Design a lifting eye for a 240 kg moving skate, which is slung from its sides with 5/16 in shackles to RR-C-271. The eye is joined for good to an upright plate, 12 mm thick, on the skate's flank; that plate's top edge lies 142 mm above the floor, and its outer face is open below the edge. The skate's wall stands against the plate's back and, with its cover, rises 19 mm above that edge. Should only two eyes carry, with slings at 45°, each sees 1.7 kN. It may stand out at most 40 mm from the back of the plate, as the skate must pass narrow aisles. Production is 2,400 a year, for use indoors.

A flat piece set edge-on to the flank gives the shackle both sides of the eye. It is laser-cut from 12 mm S355, which fits between the shackle's jaws and welds well to structural plate.

The shackle's pin is about 9.5 mm thick, so the eye is drilled 11 mm. Its centre lies 21 mm above the supporting edge. A round head of 12 mm radius leaves 6.5 mm of steel on each side: 1,700/(2 × 6.5 × 12) = 11 MPa.

The foot is stepped. One half sits on the plate's top edge and the other hangs down its outer face as an 18 mm tongue. The step sets height and reach in the welding jig, and gives weld length on two faces, so a slanting pull does not peel one short seam. The foot stands out 24 mm.

An eye only 11 mm above the supporting edge, over the middle of the foot, would sit too low. When a sling leans inward at 45°, the shackle's centre line would pass (12 − 8)/√2 = 2.8 mm from the cover's edge, but its leg, 8 mm thick, needs 4 mm, so it would bear on the cover. The shackle's ears, about 19 mm across, would also pass only 1.5 mm above the plate's edge, where the seam lies. So the eye's centre and the head lie 21 mm above the supporting edge and 2 mm further outward: the line passes (14 + 2)/√2 = 11.3 mm from the cover, which clears even the ears, and the seam has 11.5 mm of room. Raised straight up, the back would touch the edge of the cover, which is 3 mm thick, and could keep it from going on; moved out, the back leans away and leaves a gap of 2 × 16/21 = 1.5 mm. The whole stands out 26 mm.

The model, in FreeCAD:

```python
"""Lug. An eye for a lifting shackle; it sits on the upright plate (the boss), and its tongue lies on that plate's outer face.
x runs outward from the plate's back, y up from the floor, z along the flank."""

import FreeCAD as App
import Part
from FreeCAD import Vector

PLATE = 12
BOSS_TOP = 142
LUG_BOTTOM = 124
LUG_REACH = 24  # at the foot
LUG_LEAN = 2  # the head stands this much further out, so that the back clears the cover
LUG_EYE, LUG_EYE_AT = 11, Vector(LUG_REACH / 2 + LUG_LEAN, BOSS_TOP + 21, 0)  # for a 5/16 in shackle to RR-C-271

radius = LUG_REACH / 2
front = LUG_EYE_AT + Vector(radius, 0, 0)
back = LUG_EYE_AT - Vector(radius, 0, 0)
head = Part.Arc(front, LUG_EYE_AT + Vector(0, radius, 0), back).toShape()
sides = Part.makePolygon([
    back,
    Vector(0, BOSS_TOP, 0),
    Vector(PLATE, BOSS_TOP, 0),
    Vector(PLATE, LUG_BOTTOM, 0),
    Vector(LUG_REACH, LUG_BOTTOM + 8, 0),
    front,
])
lug = Part.Face(Part.Wire([head] + sides.Edges)).extrude(Vector(0, 0, PLATE))
lug = lug.cut(Part.makeCylinder(LUG_EYE / 2, PLATE, LUG_EYE_AT))

result = lug
Part.show(result)
```
